Covers a ball launcher's wheel motor. The user also grips it to turn the motor's holder when the wheel gap is adjusted.

Datum: the holder's axis, z = 0 on the cap's seat.
- Holder: four bosses with pilots for 2.9 mm tapping screws, on a 27 mm radius.
- Barrel: nibs of the surrounding ring reach in to that same 27 mm radius, with their tops 0.1 mm below the seat. The holder must not be able to drop out past them.
- Motor: 35.8 mm across, 2.5 mm off the axis; the can ends at z = 33 and the terminals at z = 46. It is air-cooled from the far end.
- Two 1.6 mm leads come in at the side, at 18° from x.
- Scale: engraved on the barrel from a radius of 38.5 mm outward, 10 mm below the seat, with ticks 7.5° apart. The reading is taken at 245°.

Two a machine, 6,000 a year. Indoor use, handled by players.

One ABS cup does four jobs. Its bore has to clear a can that reaches 20.4 mm from the axis; it is 21.6 mm at the seat and still about 21 at the can's end, so the walls can lean for the mould. They are about 2 mm thick. The cup is 54 mm long, which leaves 5 mm over the terminals and gives the hand a good length to grip.

The flange runs out to 31 mm. It takes the four screws and overlaps the ring's nibs by 4 mm, so the holder is trapped, yet 0.1 mm under the flange lets it turn.

A pointer grows from the flange at 245° and ends about 1 mm short of the scale, so it hides no ticks. It stands 10 mm above them, so it must be read looking straight along the axis: from 10° aside the reading shifts by 1.8 mm, a third of a tick's spacing. A 4.4 x 5.5 mm notch at the foot lets the leads in without threading them. Four curved slots in the end, each 1.2 mm wide, pass the air but not a finger. Everything draws along the axis.

The part in OpenSCAD (millimetres):

```openscad
// Motor cap. It is the handle by which the motor holder is turned, and carries the pointer.

$fn = 180;

WALL = 3;
THIN = 2.5;
DRAFT = 1;
SCREW_PASS = 3.2;
POINTER_TURN = 245;
POINTER_R = 37.5;
CAP_D = 46;
CAP_L = 54;
CAP_FLANGE_R = 31;
CAP_SCREW_R = 27;
CAP_VENTS = 4;
VENT_ARC = 50;
VENT_WIDTH = 1.2;
LEAD_TURN = 18;
LEAD_NOTCH = [4.4, 5.5];

r = CAP_D / 2;
eps = 0.01;
ARC_STEPS = 16;

function xy(p) = [p[0], p[1]];
function unit(v) = v / norm(v);

// The arc that rounds corner p between its neighbours a and b.
function rounded(a, p, b, radius) =
    let (
        u = unit(a - p),
        v = unit(b - p),
        half = acos(u * v) / 2,
        centre = p + unit(u + v) * radius / sin(half),
        from = p + u * radius / tan(half) - centre,
        start = atan2(from[1], from[0]),
        sweep = sign(cross(p - a, b - p)) * (180 - 2 * half)
    )
    [for (i = [0 : ARC_STEPS])
        let (t = start + sweep * i / ARC_STEPS)
        centre + radius * [cos(t), sin(t)]];

// A closed outline through [u, v] or [u, v, corner radius].
function outline(points) =
    let (n = len(points))
    [for (i = [0 : n - 1])
        let (p = points[i])
        each len(p) == 3
            ? rounded(xy(points[(i + n - 1) % n]), xy(p), xy(points[(i + 1) % n]), p[2])
            : [p]];

// A convex (x, y) outline drawn from z0 to z1; it narrows by the draft as it goes.
module upright(points, z0, z1) {
    hull() {
        translate([0, 0, z0])
            linear_extrude(eps)
                polygon(outline(points));
        translate([0, 0, z1 - eps])
            linear_extrude(eps)
                offset(delta = -(z1 - z0) * tan(DRAFT))
                    polygon(outline(points));
    }
}

// An (r, height) outline turned about the z axis.
module turned(points) {
    rotate_extrude()
        polygon(outline(points));
}

module lead_notch() {
    wide = LEAD_NOTCH[0];
    high = LEAD_NOTCH[1];
    u0 = r - WALL;
    u1 = CAP_FLANGE_R + 1;
    rotate([0, 0, LEAD_TURN])
        upright([[u0, -wide / 2], [u1, -wide / 2], [u1, wide / 2], [u0, wide / 2]], -eps, high);
}

// An arc slot that widens by the draft towards the top.
module vent() {
    mid = r - 4.25;
    high = 3 + eps;
    low_r = VENT_WIDTH / 2;
    top_r = low_r + high * tan(DRAFT);
    translate([0, 0, CAP_L - 3]) {
        rotate([0, 0, -VENT_ARC / 2])
            rotate_extrude(angle = VENT_ARC)
                polygon([[mid - low_r, 0], [mid + low_r, 0], [mid + top_r, high], [mid - top_r, high]]);
        for (end = [-VENT_ARC / 2, VENT_ARC / 2])
            rotate([0, 0, end])
                translate([mid, 0, 0])
                    cylinder(h = high, r1 = low_r, r2 = top_r);
    }
}

difference() {
    union() {
        turned([
            [r - 1.4, 0], [CAP_FLANGE_R, 0], [CAP_FLANGE_R - 0.1, THIN], [r + 0.6, THIN, 0.6],
            [r - 0.4, CAP_L, 2], [r - 5, CAP_L], [r - 5.5, CAP_L - 0.6], [0, CAP_L - 0.6],
            [0, CAP_L - 2.6], [r - 2.4, CAP_L - 2.6, 1]
        ]);
        rotate([0, 0, POINTER_TURN])
            upright([[CAP_FLANGE_R - 2, -4], [POINTER_R + 1.2, 0, 0.8], [CAP_FLANGE_R - 2, 4]], 0, THIN);
    }
    for (turn = [0 : 90 : 270])
        rotate([0, 0, turn])
            translate([CAP_SCREW_R, 0, -eps])
                cylinder(h = THIN + 2 * eps, d = SCREW_PASS);
    lead_notch();
    for (i = [0 : CAP_VENTS - 1])
        rotate([0, 0, i * 360 / CAP_VENTS])
            vent();
}
```
